Each wheel axle of a tracked robot turns in a tube that is fixed across a bogie beam. Design the tube. Distances are in mm from the beam's middle plane.

- Beam: aluminium, 50 wide, with a 47 mm bore.
- Two ball bearings, 17 x 40 x 12, with inner faces at ±41. They are tight on the axle, so the tube must let them move a little endways.
- The axle's collar between the bearings is 22 in diameter.
- Wheels begin at ±58. A 39 mm boss on each reaches in to ±54 and must run inside the tube's mouth as a mud guard.
- Track lugs pass 49 below the axis.
- Each bearing carries up to 3.3 kN, when one wheel takes the load alone.
- Mud and water; 240 needed a year.

The bearings stand wider apart than the beam, so the tube carries them out on both sides. It is 114 mm long and ends at ±57, 1 mm short of the wheels. Each 40 mm seat runs 4 mm past its bearing, and that mouth takes the wheel's boss.

The shoulders are 81.8 apart for bearings 82 apart. This leaves 0.1 mm at each end, so the axle locates the bearings and the tube never squeezes them.

For the beam I turn the middle to 47.05, a light press fit, with a 46.8 lead at the far end. A 50 mm collar stops it at the right depth. Outside the beam, 3.3 kN at 22 mm gives 73 Nm. On a section 46.8 outside and 34 inside that is 10 MPa.

6061-T6 expands with the beam, so the press fit holds in heat and cold. The tube is turned from thick-walled stock and hard anodised, with its fits masked.

The model, in CadQuery:

```python
"""Axle tube. Pressed through the beam up to its collar; it holds the bearings far apart."""

import cadquery as cq

LEAD_IN = 0.5
CUT_PLAY = 0.2  # off the tube's lead, so that it slips through the beam's bore
RIM_V = 58
WHEEL_BEARING, WHEEL_BEARING_V, END_FLOAT = (17, 40, 12), 41, 0.1  # 6203, close to the wheel; tight on the axle, it floats in its tube
TUBE_D, TUBE_COLLAR, TUBE_BORE, TUBE_GRIP, MUD_GAP = 47, 50, 34, 0.05, 1  # a boss of the wheel runs in the tube's mouth and keeps the mud off the seal
BEAM_W = 50

TUBE_V = RIM_V - MUD_GAP

seat, shoulder, grip, entry, half = WHEEL_BEARING[1], WHEEL_BEARING_V - END_FLOAT, TUBE_D + TUBE_GRIP, TUBE_D - CUT_PLAY, BEAM_W / 2
section = [(seat, -TUBE_V), (TUBE_COLLAR, -TUBE_V), (TUBE_COLLAR, -half), (grip, -half), (grip, half - 1), (entry, half), (entry, TUBE_V), (seat, TUBE_V),
           (seat, shoulder), (TUBE_BORE, shoulder), (TUBE_BORE, -shoulder), (seat, -shoulder)]  # (diameter, z)

tube = (
    cq.Workplane("XZ")
    .polyline([(d / 2, z) for d, z in section])
    .close()
    .revolve(360, (0, 0), (0, 1))
    .faces("<Z or >Z")
    .edges()
    .chamfer(LEAD_IN)
)

result = tube
```
